All field cables of a control rack plug into its back panel; 300 are needed a year. Take x from the middle, to the right as seen from the front, and z from the rack's lower edge.

The panel lies on two rails with M2.5 threads at x = ±63.5 and ±190.5, z = 5.025 and 171.975. It has 431.8 mm between the side plates, and from z = 1.8 to 175.2 between the rails' lips.

The harnesses fix the connectors' x:

- four round M16 sockets at -160, -72, 28 and 160, with 21 mm washers;
- D connectors at -112 and 71 (25-way, body 41 x 11, screws 47 apart) and at -25 (37-way, body 57.5 x 11, screws 63.5 apart). Their flanges are 12.6 mm high and their screws M3.

Add an M4 earth stud; all exposed metal must reach it within 0.1 ohm. Allow 40 N of hand force on any plug. No finger may get in.

The panel carries seven connectors and the earth stud, and closes the back. It is flat, with many openings and only 300 a year, so it is laser-cut from 2.66 mm 5052-H32 sheet without special tools.

At 431.4 x 173 mm it leaves 0.2 mm on every side. Eight 2.8 mm holes take the rail screws.

The round sockets stand in a row at z = 45 and the D connectors at z = 70. That leaves 8.2 mm between the sockets' washers and the D flanges. The round holes are 16.2 mm. The D windows are 42 and 58.5 mm wide and 12 high, 0.5 mm clear of the bodies all round, and the flanges cover them.

The weakest place is the row of D windows, where 45 mm of sheet remains between the middle screws, 127 mm apart. A 40 N push gives 40 x 167/4/(45 x 2.66²/6) = 31 MPa, low for this alloy.

The earth stud has a 4.5 mm hole at x = 115, z = 30. Anodising insulates, so toothed washers cut through it at the stud and the rail screws. The round sockets' washers are toothed too, but the D connectors have none: a toothed M3 washer is 6 mm wide and would touch their bodies, which begin 3 mm from the screws' middle. With their flanges and the plain M3 nuts behind the panel on anodising, nothing would bond their shells to the stud within 0.1 ohm. So a 7 mm circle round each of the six D screw holes is masked from anodising on the inner face. The nuts, 6.4 mm over their corners and 5.5 mm over their flats, sit there on bare metal, each with a flat toward the body, 0.25 mm clear of it, and the shells reach the panel through their screws.

The part in build123d (millimetres):

```python
"""Rear panel, lying on its outer face: y here is the brief's z, and z runs through the sheet toward the rack's inside."""

from build123d import *

HP = 5.08
HEIGHT = 177
MID = HEIGHT / 2
RAIL_L = 431.8
SHEET = 2.66
GAP = 0.4  # to the side plates, both ends together
INNER_L = RAIL_L - GAP
SCREW_ROWS = 166.95
M25, M3, M4 = 2.5, 3, 4
CLEAR = {M25: 2.8, M3: 3.4, M4: 4.5}
PANEL_H, PANEL_R = 173, 0.5
REAR_XS = [(k - 1.5) * 25 * HP for k in range(4)]
ROUND_SOCKETS = {"Power": (28, 45), "Seed lift": (-160, 45), "Crucible lift": (-72, 45), "Rotation": (160, 45)}
D_SOCKETS = {"Relay": (-112, 70), "Computer": (-25, 70), "Input": (71, 70)}
D_WAYS, D_SCREWS = {"Relay": 25, "Computer": 37, "Input": 25}, {25: 47, 37: 63.5}
ROUND_HOLE = 16.2
D_WINDOW_H = 12
D_HOLE = 3.2  # round each, a 7 mm circle of the inner face is masked from anodising: the nut earths the connector's shell
EARTH_AT = (115, 30)
JACK_POSTS = [(x + side * D_SCREWS[D_WAYS[name]] / 2, z) for name, (x, z) in D_SOCKETS.items() for side in (-1, 1)]

with BuildPart() as panel:
    with BuildSketch():
        with Locations((0, MID)):
            RectangleRounded(INNER_L, PANEL_H, PANEL_R)
        with Locations([(x, MID) for x in REAR_XS]), GridLocations(0, SCREW_ROWS, 1, 2):
            Circle(CLEAR[M25] / 2, mode=Mode.SUBTRACT)
        with Locations(*ROUND_SOCKETS.values()):
            Circle(ROUND_HOLE / 2, mode=Mode.SUBTRACT)
        for name, at in D_SOCKETS.items():
            with Locations(at):
                RectangleRounded(D_SCREWS[D_WAYS[name]] - 5, D_WINDOW_H, 1, mode=Mode.SUBTRACT)
        with Locations(JACK_POSTS):
            Circle(D_HOLE / 2, mode=Mode.SUBTRACT)
        with Locations(EARTH_AT):
            Circle(CLEAR[M4] / 2, mode=Mode.SUBTRACT)
    extrude(amount=SHEET)

result = panel.part
```
